The handle of a drone's battery swings 10° on two pivots, and this part is the bearing of each. Measured outward from the battery's rail, which has a 4.5 mm hole, come the handle's aluminium arm (3.04 mm thick, hole 6.2 mm) and an M6 wave washer, 12 mm across, that needs 0.7 mm of room to hold the handle still by friction; an M4 screw from outside goes through all of them into a thread behind the rail. The arm's turning must never loosen that screw, each pivot takes up to 98 N, it works in the open in dust and damp, and 120 are needed a year.

If the screw clamped the arm itself, every lift of the handle would work at its thread. So the bush takes the clamping: its barrel goes right through the arm and is drawn hard against the rail, and the arm turns freely round it.

The length follows from that: 3.04 mm of arm, 0.7 mm for the wave washer and a 1 mm flange make 4.74 mm. The flange is 12 mm across and covers the washer fully, so the friction stays the same however tight the screw is.

The barrel is 6 mm, with 0.2 mm of play in the arm, and 98 N presses on it with 5.4 MPa. A 4.2 mm bore for the screw leaves a 0.9 mm wall, and the barrel's end still overlaps the rail's hole all round.

Brass C360 runs well against aluminium and does not rust, but in the damp it makes the aluminium that it touches corrode, and that could jam the arm on the barrel. So the barrel and its end get a thin film of waterproof grease when the latch is put together; the wave washer stays dry, since its friction holds the handle. The bush is turned from bar in one clamping.

CAD program (build123d, mm):

```python
"""Latch bush. Its screw draws it hard against the rail, so that the turning arm can't undo the screw. z = 0 is the flange's outer face."""

from build123d import *

RAIL_T = 3.04
LATCH_BUSH, LATCH_GAP = (6, 12, 1), 0.7  # barrel, flange and its thickness; room for the wave washer


def turned(points):
    """A profile (radius, z) revolved about z."""
    return Solid.revolve(Face(Wire.make_polygon([(r, 0, z) for r, z in points])), 360, Axis.Z)


LATCH_BUSH_LENGTH = RAIL_T + LATCH_GAP + LATCH_BUSH[2]

(barrel, flange, thick), r = LATCH_BUSH, 2.1
with BuildPart() as bush:
    add(turned([(r, 0), (flange / 2, 0), (flange / 2, thick), (barrel / 2, thick), (barrel / 2, LATCH_BUSH_LENGTH), (r, LATCH_BUSH_LENGTH)]))

result = bush.part
```
